Carries two motors, one above and one below, at the end of a drone's arm.

- Datum: on the pod's upright axis, midway between the motors; x points outward along the arm.
- Motor feet: centred 50 mm above and below. Each has four M5 screws on a 61 mm circle, the first 22.5° from the x axis, toward +y above and toward -y below, and a 93 mm locating ring, 2 mm high. Inside the ring, the motor's 50 mm hub reaches 3 mm into the mount, and its turning shaft 8 mm. Both motor axes lean 2.5° toward -y as they leave the mount.
- Arm: a 45 mm carbon tube from the -x side, its axis inclined 3° to the mount's middle plane, which it crosses at x = -50.5 mm, rising toward -x. It ends 46 mm from the pod's axis; 46 mm from that end, a 5 mm hole for a pin crosses it along y.
- Three 6 mm leads run from the arm's side to each motor.
- A cover fixes at x = 54 mm with two M4 screws at z = ±10. A clip's foot bears at y = -54 mm, with one M5 screw at x = 0, z = -2.6.
- Load: 800 N of thrust together, 30 N m of torque from each motor, in opposite senses.
- Outdoors. 4,000 a year.

Two motors back to back suggest a short drum, with a face for each and the arm's socket on its side. A380 die casting gives this shape in one piece. The drum opens up and down from a 3.5 mm middle web, so both die halves draw along its axis. The canted faces are cast in.

The wall is about 3 mm at the rims, where the bore takes the motors' locating rings. Eight posts carry the M5 threads; they are cored from the far side, which keeps their walls near 3 mm too. Notches 28 mm wide toward the arm let the leads in.

The socket is bored to 45.24 mm, for a bond line of 0.12, and is 64 mm deep. Thrust acts 78 mm from its middle: 62 N m, or about 2 MPa at the ends of the bond. A 5 mm cross pin backs the epoxy. Pads at 54 mm meet the cover and the clip.

The model, in build123d:

```python
"""Motor mount ccw."""

import math
from typing import NamedTuple
from build123d import *

X, Y, Z = Vector(1, 0, 0), Vector(0, 1, 0), Vector(0, 0, 1)
SIDES = (1, -1)
PITCH = {3: 0.5, 4: 0.7, 5: 0.8, 6: 1.0, 8: 1.25}
TAP_DRILL = {3: 2.5, 4: 3.3, 5: 4.2, 6: 5.0, 8: 6.8}


def sin(angle):
    return math.sin(math.radians(angle))


def cos(angle):
    return math.cos(math.radians(angle))


def tan(angle):
    return math.tan(math.radians(angle))


def polar(radius, angle, z=0.0):
    return Vector(radius * cos(angle), radius * sin(angle), z)


class Drilled(NamedTuple):
    """A machined hole. tap: its metric thread, thread: that thread's depth; ream: reamed to its finished size; flat: cut by a flat-bottomed drill."""
    at: Vector
    way: Vector
    d: float
    depth: float
    tap: int = 0
    thread: float = 0
    ream: bool = False
    flat: bool = False


def tapped(at, way, size, thread):
    return Drilled(Vector(at), way, TAP_DRILL[size], thread + 3 * PITCH[size], size, thread)


def reamed(at, way, d, depth):
    return Drilled(Vector(at), way, d, depth, ream=True)


POD_LEAN = 3
MOTOR_CANT = 2.5
SOCKET_BORE = 45.24
SOCKET_D = 53
BASE_PILOT = 93
BASE_SCREWS = [polar(30.5, 22.5 + 90 * k) for k in range(4)]
MOUNT_D, MOUNT_HALF, MOUNT_WEB, MOUNT_PAD, MOUNT_CORED = 101, 50, 3.5, 54, 33
MOUNT_SOCKET, MOUNT_PIN = (-46, -110), -92  # floor and mouth of the arm's socket, and its cross pin
COVER_SCREW = 10


def outline(points, radius=0.0):
    """A polygon, its corners rounded."""
    points = [tuple(p)[:2] for p in points]
    if sum(a[0] * b[1] - a[1] * b[0] for a, b in zip(points, points[1:] + points[:1])) < 0:
        points.reverse()
    with BuildSketch() as sketch:
        Polygon(*points, align=None)
        if radius:
            fillet(sketch.vertices(), radius)
    return sketch.sketch


def oblong(x0, x1, y0, y1, radius=0.0):
    return outline([(x0, y0), (x1, y0), (x1, y1), (x0, y1)], radius)


def disc(d, x=0.0, y=0.0):
    with BuildSketch() as sketch:
        with Locations((x, y)):
            Circle(d / 2)
    return sketch.sketch


def pad(sketch, planes, height, draft=0.0, mode=Mode.ADD):
    """Extrudes a sketch from a plane or a pattern of planes, along the normal or (height < 0) against it; it narrows by the draft."""
    faces = [face if face.normal_at().Z > 0 else -face for face in sketch.faces()]
    solids = [Solid.extrude_taper(face, Z * abs(height), draft) if draft else Solid.extrude(face, Z * abs(height)) for face in faces]
    solids = [solid.mirror(Plane.XY) if height < 0 else solid for solid in solids]
    add([plane.location * solid for plane in (planes if isinstance(planes, list) else [planes]) for solid in solids], mode=mode)


def round_body(profile, at, way):
    face = Face(Wire.make_polygon([(r, 0, z) for r, z in profile]))
    return Plane(at, z_dir=way).location * Solid.revolve(face, 360, Axis.Z)


def turned(profile, at=(0, 0, 0), way=Z, mode=Mode.ADD):
    """Revolves a profile of (radius, height) about an axis, at one place or at a list of places."""
    add([round_body(profile, p, way) for p in (at if isinstance(at, list) else [at])], mode=mode)


def boss(at, way, d, height, draft=0.0, mode=Mode.ADD):
    turned([(0, 0), (d / 2, 0), (d / 2 - height * tan(draft), height), (0, height)], at, way, mode)


def core(at, way, d, depth, draft=0.0):
    boss(at, way, d, depth, draft, Mode.SUBTRACT)


def drill(holes):
    tools = []
    for h in holes:
        thread = [(h.tap / 2, 0), (h.tap / 2, h.thread), (h.d / 2, h.thread)] if h.tap else [(h.d / 2, 0)]
        tools.append(round_body([(0, 0), *thread, (h.d / 2, h.depth), (0, h.depth + (0 if h.flat else 0.3 * h.d))], h.at, h.way))
    add(tools, mode=Mode.SUBTRACT)


def level(z=0.0, turn=0.0):
    return Plane((0, 0, z), x_dir=polar(1, turn), z_dir=Z)


MOUNT_ARM = Pos(-MOUNT_D / 2, 0, 0) * Rot(0, POD_LEAN, 0) * Pos(MOUNT_D / 2, 0, 0)
MOUNT_PLANE = Plane(MOUNT_ARM)


def on_arm(x, y=0.0, z=0.0):
    return MOUNT_PLANE.from_local_coords((x, y, z))


def motor_foot(hand, s):
    """The upper (s = 1) or lower face of the mount; hand 1 carries an upper rotor that turns anticlockwise."""
    return Pos(0, 0, s * MOUNT_HALF) * Rot(hand * s * MOTOR_CANT, 0, 0) * (WORLD if s > 0 else OVER)


def mount_posts(hand, s):
    """Where the motor's screws are, two thirds of the way down their threads."""
    return [Plane(motor_foot(hand, s)).from_local_coords(p - Z * 8) for p in BASE_SCREWS]


CLIP_Z = on_arm(0).Z


def mount_holes(hand):
    faces = [Plane(motor_foot(hand, s)) for s in SIDES]
    return [*(tapped(face.from_local_coords(p), -face.z_dir, 5, 12) for face in faces for p in BASE_SCREWS), *(tapped((MOUNT_PAD, 0, s * COVER_SCREW), -X, 4, 10) for s in SIDES),
            tapped((0, -hand * MOUNT_PAD, CLIP_Z), Y * hand, 5, 11), reamed(on_arm(MOUNT_PIN, SOCKET_D / 2), -Y, 5, SOCKET_D + 1)]


WORLD, OVER = Location(), Rot(180, 0, 0)
blank = False
hand = 1
blank = blank

r, h, web = MOUNT_D / 2, MOUNT_HALF + 3, MOUNT_WEB / 2
floor, mouth = MOUNT_SOCKET
with BuildPart() as mount:
    turned([(14, 0), (14.2, web), (BASE_PILOT / 2 - 0.6, web), (BASE_PILOT / 2 + 0.2, h), (r - 0.9, h), (r, 0), (r - 0.9, -h), (BASE_PILOT / 2 + 0.2, -h), (BASE_PILOT / 2 - 0.6, -web), (14.2, -web)])
    for s in SIDES:
        posts = [p - Z * p.Z for p in mount_posts(hand, s)]
        boss(posts, Z * s, 15.6, h, 3)
        turned([(0, -web), (5, -web), (3, MOUNT_CORED - 1), (1.4, MOUNT_CORED), (1.7, h), (0, h)], posts, Z * s, Mode.SUBTRACT)
        pad(oblong(r - 2, MOUNT_PAD, -5, 5), [level(0, a) for a in (0, 90, 270)], s * 20, 0.5)
        pad(oblong(-r - 2, -r + 9, -14.2, 14.2), level(s * h), -s * 19, 3, Mode.SUBTRACT)
        pad(oblong(38, 45.7, -4.5, 4.5), [level(s * web, a) for a in (0, 90, 270)], -s * web, 2, Mode.SUBTRACT)
        pad(disc(2 * MOUNT_D), Plane(motor_foot(hand, s)), 10, mode=Mode.SUBTRACT)
    boss(on_arm(mouth), MOUNT_PLANE.x_dir, SOCKET_D, floor - mouth)
    turned([(0, 0), (SOCKET_D / 2, 0), (SOCKET_D / 2, 2), (0, 5)], on_arm(floor), MOUNT_PLANE.x_dir)
    core(on_arm(mouth - 1), X + MOUNT_PLANE.x_dir, SOCKET_BORE - 0.8, floor - mouth - 0.4, POD_LEAN / 2 + 0.6)
    if not blank:
        core(on_arm(mouth), MOUNT_PLANE.x_dir, SOCKET_BORE, floor - mouth)
        drill(mount_holes(hand))

result = mount.part
```
